The moving half of a drone arm's fold joint carries a 30 x 1.5 mm tube that starts at x = 14 and runs outward, where x is measured along the arm from the pivot, y points toward the pivot and z up. It turns 114 degrees on a vertical M5 screw at y = 27, in a fork with a 35.8 mm gap and a 1.5 mm rubber washer at each side to be squeezed 0.35 mm; open, it lies in the other half's shell, which fills the -y side out to x = 46 with a 35.3 mm bore, and a sleeve closes both on a cone 44 mm across at x = 24 that narrows 4 degrees a side, with an M40 x 3 thread from x = 54.5 to 74, a 35 x 3.5 O-ring at x = 49 and 4.5 mm of further travel inward for wear. The rotor lifts with up to 116 N at x = 376, leads pass through a bushing for a 22 mm hole, and 12,000 a year must work wet and at 40 °C.

This piece needs a thread, a half-cone and a knuckle in one, and 12,000 a year pay for a mould. I choose PA66-GF50, parted across the pivot, with a slide for the barrel.

The barrel is 35 mm across, to fit the other half's shell and the O-ring. Its bore is drilled to 30.2 mm and holds 60 mm of the tube in epoxy, with two rivets as a second hold. The M40 x 3 thread is cut afterward, from x = 54 to 73.

Three grooves core out the half-cone so that it does not sink. A step back to x = 19.5 gives the sleeve its 4.5 mm of travel.

The knuckle is 33.5 mm high, which squeezes each washer to 1.15 mm. Two 3 mm walls carry it. The outer one is the weak spot: at 116 N I estimate up to 103 MPa at its root if the cone gives no friction. PA6-GF30 bears about 85 hot and moist, so in that case the wall would be 21% overloaded, and an arm must not break in flight. PA66-GF50 keeps about 130 MPa hot and moist, 1.26 times the stress, and adds only about 6 g to the piece. It still needs a load test.

CAD program (build123d, mm):

```python
"""Swing hinge, moulded in PA66-GF50 for the strength of the knuckle's outer wall."""

import math
from build123d import *

DRAFT = 0.6  # mouldings
RIVET_HOLE = 3.3
DRILL_POINT = 118
BODY_RIB = 2.2
OUTER_D = 30
SLIP = 0.2
LEAD_IN = 0.6  # at the mouth of a drilled socket
PIVOT_Y = 27
HINGE_BORE = 22  # for the arm's leads
FORK_GAP = 35.8
PIVOT_WASHER, PIVOT_SQUEEZE = (13, 5.3, 1.5), 0.35  # hard rubber washers, bonded to the knuckle, whose friction keeps an arm where it is put
KNUCKLE_R, KNUCKLE_H = 6.5, FORK_GAP - 2 * (PIVOT_WASHER[2] - PIVOT_SQUEEZE)
LOCK_GROOVES = ((15, 24), (27.5, 31), (34.5, 42))  # they core out the swinging half of the cone
RIVET_X, RIVET_ANGLES = sum(LOCK_GROOVES[-1]) / 2, (-40, 40)  # two rivets in the last groove clock and keep the outer tube
LOCK_D, LOCK_TAPER, TONGUE_TO = 44, 4, 46  # the split cone that the sleeve draws shut
LOCK_THREAD_D = 40
FINE_PITCH = 3
BARREL_FROM, BARREL_FLOOR, BARREL_D = 9.5, 14, 35
SLEEVE_FROM = 24
SLEEVE_L = 50
SLEEVE_D = 49
SLEEVE_TAKE_UP = 4.5  # it can be screwed so much further on a cone that is small or worn
RELIEF = 2 * FINE_PITCH
UP, DOWN = Vector(0, 0, 1), Vector(0, 0, -1)
CUT = Mode.SUBTRACT


def sin(angle):
    return math.sin(math.radians(angle))


def cos(angle):
    return math.cos(math.radians(angle))


def lean(depth, angle=DRAFT):
    """How far a face at that angle runs off over that depth."""
    return abs(depth) * math.tan(math.radians(angle))


def polar(r, angle):
    return r * cos(angle), r * sin(angle)


def oblong(x0, x1, y0, y1):
    return [(x0, y0), (x1, y0), (x1, y1), (x0, y1)]


def facing(at, along):
    """A place whose z points along that way."""
    return Plane(origin=at, z_dir=along).location


def point(place, *at):
    return (place * Pos(*at)).position


def way(place, *along):
    return point(place, *along) - place.position


def inset(points, step):
    """An anticlockwise outline with each side moved inward."""
    moved = []
    for a, b, c in zip(points[-1:] + points[:-1], points, points[1:] + points[:1]):
        before, after = (UP.cross(Vector(*q) - Vector(*p)).normalized() for p, q in ((a, b), (b, c)))
        moved.append(tuple(Vector(*b) + (before + after) * (step / (1 + before.dot(after))))[:2])
    return moved


def outline(points, plane=Plane.XY, radius=0):
    """A sketch through points, with its corners rounded."""
    with BuildSketch() as sketch:
        Polygon(*points, align=None)
        if radius:
            fillet(sketch.vertices(), radius)
    return plane * sketch.sketch.face()


def drafted(points, z0, z1, draft=DRAFT, radius=0, plane=Plane.XY):
    """An outline at z0, extruded to z1 and narrowing by the draft."""
    step = lean(z1 - z0, draft)
    near, far = [(*p, z0) for p in points], [(*p, z1) for p in inset(points, step)]
    if not radius:
        sides = [[near[k - 1], near[k], far[k], far[k - 1]] for k in range(len(points))]
        return plane * Solid(Shell([Face(Wire.make_polygon(corners)) for corners in (near, far, *sides)])).fix()
    wide, z, rise = (points, z0, z1 - z0) if draft > 0 else (inset(points, step), z1, z0 - z1)
    if rise < 0:
        wide = [(x, -y) for x, y in reversed(wide)]
    return plane.offset(z) * (Rot(180 * (rise < 0), 0, 0) * Solid.extrude_taper(outline(wide, radius=radius), UP * abs(rise), abs(draft)))


def turned(profile, axis=Axis.Z, angle=360):
    """A profile of (radius, place along the axis), revolved. About x, a part turn starts at +z and passes -y."""
    points = profile if axis == Axis.Z else [(x, r) for r, x in profile]
    return Solid.revolve(outline(list(points), Plane.XZ), angle, axis)


def peg(at, along, d, length, draft=0.0):
    """A round boss or hole from a point, narrowing by the draft."""
    plane = Plane(origin=at, z_dir=along)
    return Solid.make_cone(d / 2, d / 2 - lean(length, draft), length, plane) if draft else Solid.make_cylinder(d / 2, length, plane)


def hole(at, along, d, depth, **more):
    """A drilled hole, as the jig takes it; depth is that of the full diameter."""
    return dict(at=list(at), along=list(along), d=d, depth=depth, **more)


def drill(holes):
    """Cuts drilled and tapped holes in the piece that is being built."""
    bits = []
    for h in holes:
        r, depth = h["d"] / 2, h["depth"]
        sink = h.get("countersink", 0) / 2
        mouth = [(sink, 0), (r, sink - r)] if sink else [(r, 0)]
        thread = [(h["tap"] / 2, 0), (h["tap"] / 2, h["tap_depth"]), (r, h["tap_depth"])] if "tap" in h else mouth
        bits.append(facing(h["at"], h["along"]) * turned([(0, 0), *thread, (r, depth), (0, depth + lean(r, 90 - DRILL_POINT / 2))]))
    if bits:
        add(bits, mode=CUT)


def tube_socket(at, along, d, depth):
    """The drilled seat of a tube, with a lead-in."""
    return hole(at, along, d + SLIP, depth, countersink=d + SLIP + 2 * LEAD_IN)


def rib(a, b, z, thick=BODY_RIB):
    """A wall from a to b, from z = 0 to height z."""
    run = Vector(*b) - Vector(*a)
    return drafted(oblong(0, run.length, -thick / 2, thick / 2), 0, z, plane=Plane(origin=a, x_dir=run, z_dir=UP))


def cone_r(x):
    """The radius of the lock's cone at that distance from the pivot."""
    return LOCK_D / 2 - lean(x - SLEEVE_FROM, LOCK_TAPER)


def lock_shell(start):
    """One half of the cone that the lock sleeve draws shut."""
    bore, nose = BARREL_D / 2 + 0.15, cone_r(TONGUE_TO - 1.2)
    return [(bore, start), (LOCK_D / 2, start), (LOCK_D / 2, SLEEVE_FROM), (nose, TONGUE_TO - 1.2), (nose - 1, TONGUE_TO - 0.2), (bore, TONGUE_TO)]


BARREL_TO, THREAD_FROM = SLEEVE_FROM + SLEEVE_L, TONGUE_TO + 2 + RELIEF


def barrel_core():
    """The cored bore of the swinging hinge, which is drilled to size."""
    r = OUTER_D / 2 - 0.3
    return turned([(0, BARREL_TO), (r, BARREL_TO), (r - lean(BARREL_TO - BARREL_FLOOR), BARREL_FLOOR), (HINGE_BORE / 2, BARREL_FLOOR - 1), (HINGE_BORE / 2 - 0.1, BARREL_FROM - 3), (0, BARREL_FROM - 3)], Axis.X)


RIVETS = [facing((RIVET_X, *polar(BARREL_D / 2, angle)), (0, *polar(1, angle))) for angle in RIVET_ANGLES]
SWING_HINGE_HOLES = [tube_socket((BARREL_TO, 0, 0), (-1, 0, 0), OUTER_D, BARREL_TO - BARREL_FLOOR),
                     *(hole(rivet.position, way(rivet, 0, 0, -1), RIVET_HOLE, 5) for rivet in RIVETS),
                     hole((0, PIVOT_Y, KNUCKLE_H / 2), DOWN, 5.1, KNUCKLE_H + 2)]
drilled = True

r = BARREL_D / 2
with BuildPart() as hinge:
    add(Rot(180, 0, 0) * turned([(r - 1, BARREL_FROM + 1), (LOCK_D / 2, BARREL_FROM + 2), *lock_shell(0)[2:-1], (r - 1, TONGUE_TO + 0.3)], Axis.X, 180))
    add([turned([(r - 2, x0 + 0.4), (LOCK_D, x0 - 1), (LOCK_D, x1 + 1), (r - 2, x1 - 0.4)], Axis.X) for x0, x1 in LOCK_GROOVES], mode=CUT)
    for s in (-1, 1):  # the faces that shut on the tongue, with draft
        add(Solid.extrude(outline([(0, s * (r - 1)), (0, s * (r + 2.6)), (2.4, s * (r + 2.4)), (3, s * (r - 1))], Plane.YZ.offset(BARREL_FROM + 3)), (TONGUE_TO - BARREL_FROM - 6, 0, 0)))
        extrude(outline([(0, s * r), (lean(6, 1), s * (r + 6)), (-1, s * (r + 6)), (-1, s * r)], Plane.YZ), BARREL_TO, dir=(1, 0, 0), mode=CUT)
    add(turned([(0, BARREL_FROM + 0.5), (HINGE_BORE / 2 - 1, BARREL_FROM + 0.5), (r, BARREL_FROM + 1.2), (r, THREAD_FROM - 1.5),
                (LOCK_THREAD_D / 2, THREAD_FROM), (LOCK_THREAD_D / 2, BARREL_TO - 1), (LOCK_THREAD_D / 2 - 1, BARREL_TO), (0, BARREL_TO)], Axis.X))
    webs = (((2.5, PIVOT_Y - 3.5), (BARREL_FROM + 3.5, 14.5)), ((2, PIVOT_Y + 4.2), (SLEEVE_FROM - 2.5, 17)))  # two walls carry the knuckle
    for s in (-1, 1):
        add([*(rib(a, b, s * KNUCKLE_H / 2, 3) for a, b in webs), peg((0, PIVOT_Y, 0), (0, 0, s), 2 * KNUCKLE_R, KNUCKLE_H / 2, DRAFT)])
    add([drafted([webs[0][0], webs[0][1], webs[1][1], webs[1][0]], 0, s * 1.3) for s in (-1, 1)])
    stop, clear = SLEEVE_FROM - SLEEVE_TAKE_UP, LOCK_D / 2 - 0.6
    add(turned([(clear, stop), (SLEEVE_D, stop - 1.5), (SLEEVE_D, SLEEVE_FROM - 0.5), (clear, SLEEVE_FROM - 0.5)], Axis.X), mode=CUT)  # room for the sleeve's mouth
    add([barrel_core(), *(peg((0, PIVOT_Y, 0), (0, 0, s), 4.5, KNUCKLE_H / 2, -DRAFT) for s in (-1, 1))], mode=CUT)
    if drilled:
        drill(SWING_HINGE_HOLES)

result = hinge.part
```
